This is the rear shell of a toy robot's left leg and shoe. Datum: the hip's pivot, x outward, z up, depth measured rearward from the parting.

- Hip: a ball of 10.3 mm radius. The torso's back must lift off rearward with the leg in place.
- Front shell: 4.9 mm spigots at (9.5, -23.5) and (35, -36), 1 mm past the parting. Screws of 2.2 x 8 with 4.2 mm heads come from behind and may reach 5.6 mm forward. At the first, clamp a lever whose back lies 0.3 mm in front of the parting.
- Axle: 2 mm, at (6.2, -40), ending 22.5 deep. Its 20 mm wheel lies 17.5 to 22.5 deep and is hollow outward from 19.
- Heel insert: ends at 16.9, with holes at least 2.5 mm wide at (3, -27) and (21.5, -41.2).
- A pawl's fixed end, 1.6 thick across the parting, lies 16.5 mm from the axle, 45° up and outward. Back it.

A lean puts 30 N on this wheel. 200,000 a year.

Most of this shell's work is holding other pieces in place, which suits an injection moulding in ABS with 1.8 mm walls.

The wheel is carried from inside its own hollow. A 5.2 mm boss reaches in to 19.3 mm depth, 0.3 mm from the web, and holds the axle over 3.2 mm. At 30 N the pressure is 30 / (2 x 3.2) = 4.7 MPa. The wheel's pocket has 0.6 mm of room all round.

Two tubes take the screws, with their heads 2.4 mm behind the parting. Each has a socket for the front shell's spigot. The tube near the hip stands 0.3 mm proud and clamps the lever.

Pegs of 2.4 mm, 3 mm long, enter the heel insert, and their shoulders stop it with 0.1 mm to spare. A rib backs the pawl.

The cup round the hip has 0.6 mm of room and widens slightly to the rear, so the torso's back can pass.

The part in build123d (millimetres):

```python
"""Left leg rear. The origin is the hip's pivot and y runs to the rear. Drawn with x outward, then mirrored: in the result outward is -x."""

import math
from functools import cache
from build123d import *

def oblong(x0, x1, z0, z1, r=0):
    return [(x0, z0, r), (x1, z0, r), (x1, z1, r), (x0, z1, r)]


def bearing(at):
    return math.degrees(math.atan2(at[1], at[0]))


FRONT, REAR = -1, 1
WALL = 1.8
RIB = 1.2
DRAFT, PIN_DRAFT = 1, 0.6
RUN = 0.3  # end play of what turns or slides
SCREW_SHORT = 5
PILOT, SCREW_HOLE = 1.75, 2.4
SPIGOT, SPIGOT_H = 5, 1
WELL, WELL_TUBE = 4.6, 7
SCREW_Y = 2.4  # floor of the wells
HIP_R = 10.3
LEVER_T = 4
LEVER_WIDE = 10
LEVER_LINK = 6
CUP_GAP, CUP_LEAN = 0.6, 0.22
THIGH = [(-11.8, -9.8, 2), (-5.6, -20, 3), (17.8, -11.8, 3), (13.8, -1.5, 2.5)]
SHIN = [(-6.3, -13, 3), (-1.5, -27, 3), (18, -21, 3), (13.5, -8, 3)]
ANKLE = [(-5.3, -19.6, 4), (-2, -39, 5), (20, -39, 5), (32, -28.5, 5), (18, -13, 5)]
SHOE = [(-3.3, -27.5, 4), (-2.9, -50.6, 9), (49, -43.5, 6.5), (43.5, -28.8, 8)]
LEG_PILLOWS = [(THIGH, 11.5, 2.4), (SHIN, 10, 2), (ANKLE, 26.5, 6.5, (-0.13, 0)), (SHOE, 23.2, 4.5, (-0.16, -0.12))]  # last: slope of the face
LEG_DEEP = 30  # from here bosses and ribs grow toward the parting
ANKLE_BOSS, ANKLE_BOSS_R, ANKLE_DOME_R, ANKLE_BOSS_Y = (17.5, -28.8), 6.8, 3.8, 26
AXLE = (6.2, -40)
WHEEL_D, WHEEL_SPAN = 20, (17.5, 22.5)
WHEEL_HUB = 5.2
AXLE_BORE = 2.15
HEEL_GAP = (-8, 16.7, -60, -31)
HEEL_EYES = [(3, -27), (21.5, -41.2)]
HEEL_PEG = 2.4
HEEL_HALF = WHEEL_SPAN[0] - 0.6
LEG_SCREWS, LEG_PEG, LEG_PILOT = [(9.5, -23.5), (35, -36)], (6.3, -15.6), 19
PAWL_AT = 16.5
PAWL_ANGLE = 45
PAWL_PEG = (4, 2.2)
PAWL_T = 1.6


def lean(depth, draft=DRAFT):
    return abs(depth) * math.tan(math.radians(draft))


def across(y):
    """The sketch plane at y, with x to the right and z up; it extrudes toward the front."""
    return Plane.XZ.offset(-y)


def corners(outline, y, inset=0, slope=(0, 0)):
    """The round corners of an outline at y, moved in by inset, on a plane that may slope with x and z.

    Each is its start, apex and end, and the weight of the apex that makes these a circular arc.
    """
    arcs = []
    for k, (x, z, r) in enumerate(outline):
        here = Vector(x, 0, z)
        back, ahead = ((Vector(p[0], 0, p[1]) - here).normalized() for p in (outline[k - 1], outline[(k + 1) % len(outline)]))
        half, convex = math.acos(back.dot(ahead)) / 2, 1 if back.cross(ahead).Y > 0 else -1
        here += (back + ahead).normalized() * (convex * inset / math.sin(half))
        run = r and max(r - convex * inset, 0.5) / math.tan(half)
        arcs.append(([Vector(p.X, y + slope[0] * p.X + slope[1] * p.Z, p.Z) for p in (here + back * run, here, here + ahead * run)], math.sin(half)))
    return arcs


def ring(outline, y, inset=0):
    arcs, edges = corners(outline, y, inset), []
    for ((start, apex, end), _), (following, _) in zip(arcs, arcs[1:] + arcs[:1]):
        if start != end:
            edges.append(Edge.make_tangent_arc(start, apex - start, end))
        edges.append(Edge.make_line(end, following[0]))
    return Wire(edges)


def slab(outline, root, tip, inset=0, draft=DRAFT):
    """A prism along y that narrows from root to tip."""
    if not draft:
        return Solid.extrude(Face(ring(outline, root, inset)), (0, tip - root, 0))
    return Solid.make_loft([ring(outline, root, inset), ring(outline, tip, inset + lean(tip - root, draft))], ruled=True)


def rod(at, root, tip, d, draft=DRAFT):
    """A pin along y, d across at its tip and thicker at its root."""
    plane, long = Plane((at[0], root, at[1]), z_dir=(0, tip - root, 0)), abs(tip - root)
    return Solid.make_cone(d / 2 + lean(long, draft), d / 2, long, plane) if draft else Solid.make_cylinder(d / 2, long, plane)


def hole(at, y0, y1, d):
    return rod(at, y0, y1, d, 0)


def fin(outline, root, tip):
    """A rib along y that has this outline at its tip."""
    return slab(outline, root, tip, -lean(tip - root, PIN_DRAFT), PIN_DRAFT)


def pillow(side, inset, outline, depth, edge, slope=(0, 0)):
    """Half a cushion: the outline at the parting, swelling to a face at depth. Four control rings keep its draft all the way."""
    deep, wide = depth - inset, edge - inset / 2
    rings = [corners(outline, side * deep * up, inset + lean(deep * up, 1.5) + wide * over, [side * up * s for s in slope]) for up, over in ((0, 0), (0.62, 0), (0.96, 0.12), (1, 1))]
    sides, ends = [], ([], [])
    for k in range(len(outline)):
        bend, flank = [arcs[k][0] for arcs in rings], [[arcs[k][0][2], arcs[(k + 1) % len(outline)][0][0]] for arcs in rings]
        weights = [1, rings[0][k][1], 1]
        sides += [Face.make_bezier_surface(bend, [weights] * len(rings)), Face.make_bezier_surface(flank)]
        for edges, row in zip(ends, (0, -1)):
            edges += [Edge.make_bezier(*bend[row], weights=weights), Edge.make_line(*flank[row])]
    return Solid(Shell(sides + [Face(Wire(edges)) for edges in ends])).fix()


def pilot(deep):
    """A screw's hole, down from z = 0."""
    r = PILOT / 2 + lean(SCREW_SHORT, PIN_DRAFT)
    return Solid.make_cone(r, r - lean(deep, PIN_DRAFT), deep, Plane(origin=(0, 0, 0), z_dir=(0, 0, -1)))


def pilot_hole(at, mouth, floor):
    return Plane((at[0], mouth, at[1]), z_dir=(0, mouth - floor, 0)) * pilot(abs(floor - mouth))


def screw_boss(at, root, shoulder):
    return rod(at, root, shoulder, WELL_TUBE - 0.6, PIN_DRAFT)


def screw_spigot(at, shoulder, tip=SPIGOT_H):
    r = SPIGOT / 2 - 0.04
    return to_rear(at) * turned([(0, shoulder), (r + lean(tip - shoulder, PIN_DRAFT), shoulder), (r, tip - 0.4), (r - 0.4, tip), (0, tip)])


def screw_tube(at, root, face=0):
    return rod(at, root, face, WELL_TUBE, PIN_DRAFT)


def screw_well(at, top, face=0):
    """From behind: room for driver and head, the hole, and the socket for the front shell's spigot."""
    return rod(at, top, face + SCREW_Y, WELL, PIN_DRAFT).fuse(hole(at, face, top - 1, SCREW_HOLE), hole(at, face - 1, face + SPIGOT_H, SPIGOT + 0.05))


def turned(points):
    """A body of revolution about z through (radius, z) corners."""
    with BuildPart() as part:
        with BuildSketch(Plane.XZ):
            Polygon(*points, align=None)
        revolve(axis=Axis.Z)
    return part.part


def cup(ball_r, side):
    """The hollow in which a limb cups its ball. In front it closes in; behind it opens, so that the torso's back lifts off with the limbs in place."""
    slope = CUP_LEAN if side == FRONT else -lean(1)
    return Solid.make_cone(ball_r + CUP_GAP + slope, ball_r + CUP_GAP - 15 * slope, 16, Plane((0, -side, 0), x_dir=(0, 0, 1), z_dir=(0, side, 0)))


def limb_body(pillows, side, inset=0):
    with BuildPart() as body:
        for sizes in pillows:
            add(pillow(side, inset, *sizes))
    return body.part


def tongue_notch(boss, ball_r, side):
    """Through the cup's wall, for the lever. Only the leg's front shell is cut with it."""
    half = (LEVER_WIDE if side == FRONT else LEVER_LINK) / 2 + 0.05
    notch = slab(oblong(ball_r - 2, ball_r + 3.5, -half, half), -side, -LEVER_T - RUN if side == FRONT else 2.2, draft=0)
    return notch.rotate(Axis.Y, -bearing(boss))


def heel_gap(side):
    deep = side * (WHEEL_SPAN[1] + 2 * RUN)
    return slab(oblong(*HEEL_GAP), -side, deep).fuse(rod(AXLE, -side, deep, WHEEL_D + 1.2))


def pawl_place():
    return Pos(AXLE[0], 0, AXLE[1]) * Rot(0, -PAWL_ANGLE, 0)


@cache
def leg_shell(side):
    """Front or rear shell of the leg at +x."""
    deep, shoulder, (long, wide) = side * LEG_DEEP, -LEVER_T - RUN, PAWL_PEG
    with BuildPart() as room:
        add(limb_body(LEG_PILLOWS, side, WALL))
        add(rod(ANKLE_BOSS, side * (ANKLE_BOSS_Y - 11), side * (ANKLE_BOSS_Y - 1.2), 4.4, 12))
        add(rod((0, 0), deep, 0, 2 * (HIP_R + CUP_GAP + 1.3)), mode=Mode.SUBTRACT)
        add([screw_boss(at, deep, shoulder) if side == FRONT else screw_tube(at, deep) for at in LEG_SCREWS], mode=Mode.SUBTRACT)
        add([rod(at, deep, side * (HEEL_HALF + 0.1), HEEL_PEG + 0.9) for at in HEEL_EYES], mode=Mode.SUBTRACT)
        add(pawl_place() * fin(oblong(PAWL_AT - long / 2 - 1, PAWL_AT + long / 2 + 1, -wide / 2, wide / 2), deep, side * PAWL_T / 2), mode=Mode.SUBTRACT)
        if side == FRONT:
            add(rod(LEG_PEG, deep, shoulder, HEEL_PEG + 1), mode=Mode.SUBTRACT)
            with BuildSketch(across(shoulder - RUN)):  # a web braces the two bosses that carry the lever
                SlotCenterPoint((Vector(LEG_PEG) + Vector(LEG_SCREWS[0])) / 2, LEG_PEG, RIB)
            extrude(amount=LEG_DEEP, taper=-PIN_DRAFT, mode=Mode.SUBTRACT)
    with BuildPart() as boss:
        with BuildSketch(Plane.XY):
            with BuildLine():
                top, r = side * ANKLE_BOSS_Y, ANKLE_BOSS_R
                Polyline((0, top + side * 1.2), (0, top - side * 8), (r + 0.2, top - side * 8), (r - 0.4, top), (r - 1.4, top), (r - 1.7, top - side * 0.6), (ANKLE_DOME_R, top - side * 0.6))
                TangentArc((0, top + side * 1.2), (ANKLE_DOME_R, top - side * 0.6), tangent=(1, 0))
            make_face()
        revolve(axis=Axis.Y)
    with BuildPart() as shell:
        add(limb_body(LEG_PILLOWS, side))
        with Locations((ANKLE_BOSS[0], 0, ANKLE_BOSS[1])):
            add(boss.part)
        add(room.part, mode=Mode.SUBTRACT)
        add([cup(HIP_R, side), heel_gap(side)], mode=Mode.SUBTRACT)
        add(rod(AXLE, side * (WHEEL_SPAN[1] + 3.6), side * (WHEEL_SPAN[0] + 1.8), WHEEL_HUB))
        add(rod(AXLE, 0, side * (WHEEL_SPAN[1] + 1.5), AXLE_BORE, PIN_DRAFT), mode=Mode.SUBTRACT)
        add([hole(at, side * (HEEL_HALF + 0.1), side * (HEEL_HALF - 2.9), HEEL_PEG) for at in HEEL_EYES])
        if side == FRONT:
            add(tongue_notch(LEG_SCREWS[0], HIP_R, side), mode=Mode.SUBTRACT)
            add([screw_spigot(at, shoulder) for at in LEG_SCREWS])
            add(hole(LEG_PEG, shoulder, -RUN, HEEL_PEG))
            add(pawl_place() * slab(oblong(PAWL_AT - long / 2, PAWL_AT + long / 2, -wide / 2, wide / 2), -PAWL_T / 2, PAWL_T / 2 - 0.1, draft=0))
            add([pilot_hole(at, SPIGOT_H, -LEG_PILOT) for at in LEG_SCREWS], mode=Mode.SUBTRACT)
        else:
            add(hole(LEG_SCREWS[0], 0, -RUN, WELL_TUBE))  # clamps the lever
            add([screw_well(at, deep) for at in LEG_SCREWS], mode=Mode.SUBTRACT)
    return shell.part


def to_rear(at, y=0):
    """A place whose z looks to the rear."""
    return Pos(at[0], y, at[1]) * Rot(-90, 0, 0)


shell = leg_shell(REAR)

with BuildPart() as mirrored:
    add(shell)
    mirror(about=Plane.YZ, mode=Mode.REPLACE)

result = mirrored.part
```
